When a car charging connector isn't in use, its open face must be covered against dirt and splashes by something that pulls off with one hand and can't get lost. The face is a block 33.5 mm long in front of the flange, 51.6 mm across at the flange and tapering 0.75° a side, with a flat 18.8 mm above the axis and 6 mm corners; a latch hook lies above the flat and reaches 8 mm ahead of the flange. A 1.2 mm cord from the underside of the handle will hold the cover, which must stay supple at −30 °C; 20,000 are made a year.

The cover has to stretch, grip and survive being trodden on, so I mould it in thermoplastic elastomer, without any catch.

It starts 13 mm ahead of the flange, which clears the hook by 5 mm and still overlaps the block by 20.5 mm. The inside has the block's own taper but is 0.6 mm smaller across, so the rubber holds by its stretch along the whole overlap. The taper would free it only after 0.3 / tan 0.75° = 23 mm, more than the overlap, so the grip eases as the cap is pulled but lasts until it is off the block. Because the inside repeats the flat, the cap fits only one way round and its cord always hangs below.

Walls are about 3.4 mm, or 4.2 mm over the flat, and the end is 3 mm thick, with a 2 mm radius round its edge. A tab 8 mm wide and 3 mm thick stands out at the bottom, with a 2.4 mm hole for the cord. The inside widens toward the mouth, so the mould's core pulls straight out.

The model, in build123d:

```python
"""Dust cap: z runs forward from the flange along the block's axis, y up toward the latch hook."""

from math import radians, tan
from build123d import *

DRAFT = 1
CAP_EYE = (21, -33)
BLOCK_D = 51.6
BLOCK_L = 33.5
BLOCK_FLAT = 18.8
BLOCK_DRAFT = 0.75
CAP_D, CAP_FLAT, CAP_FROM, CAP_TO = 57.5, 22.5, 13, 36.5
BASE = (Align.CENTER, Align.CENTER, Align.MIN)
CUT = Mode.SUBTRACT


def up(z):
    return Plane.XY.offset(z)


def rounds(places, d, z0, z1, taper=0, mode=Mode.ADD, frame=Pos()):
    """Posts or holes, d across at z0, that narrow toward z1."""
    length = abs(z1 - z0)
    with Locations([frame * Pos(x, y, z0) * Rot(180 * (z1 < z0), 0, 0) for x, y in places]):
        if taper:
            Cone(d / 2, d / 2 - length * tan(radians(taper)), length, align=BASE, mode=mode)
        else:
            Cylinder(d / 2, length, align=BASE, mode=mode)


def pads(places, w, h, z0, z1, taper=0, mode=Mode.ADD):
    """The same, rectangular."""
    with BuildSketch([Plane((x, y, z0), x_dir=(1, 0, 0), z_dir=(0, 0, z1 - z0)) for x, y in places]) as plan:
        Rectangle(w, h)
    for face in plan.sketch.faces():
        extrude(face, abs(z1 - z0), taper=taper, mode=mode)


def flatted(d, flat):
    Circle(d / 2)
    with Locations((0, flat + d / 2)):
        Rectangle(d, d, mode=CUT)


shrink = CAP_FROM * tan(radians(BLOCK_DRAFT)) + 0.3  # grips the block
with BuildPart() as part:
    with BuildSketch(up(CAP_FROM)) as plan:
        flatted(CAP_D, CAP_FLAT)
        fillet(plan.vertices(), 9)
    extrude(amount=CAP_TO - CAP_FROM, taper=DRAFT)
    fillet(part.edges().group_by(Axis.Z)[-1], 2)
    with BuildSketch(up(CAP_FROM)) as plan:
        flatted(BLOCK_D - 2 * shrink, BLOCK_FLAT - shrink)
        fillet(plan.vertices(), 6 - shrink)
    extrude(amount=BLOCK_L - CAP_FROM, taper=BLOCK_DRAFT, mode=CUT)
    pads([(0, CAP_EYE[1] + 1.5)], 8, 9, CAP_EYE[0] - 1.5, CAP_EYE[0] + 1.5)
    rounds([(0, CAP_EYE[1])], 2.4, CAP_FROM, CAP_TO, mode=CUT)

result = part.part
```
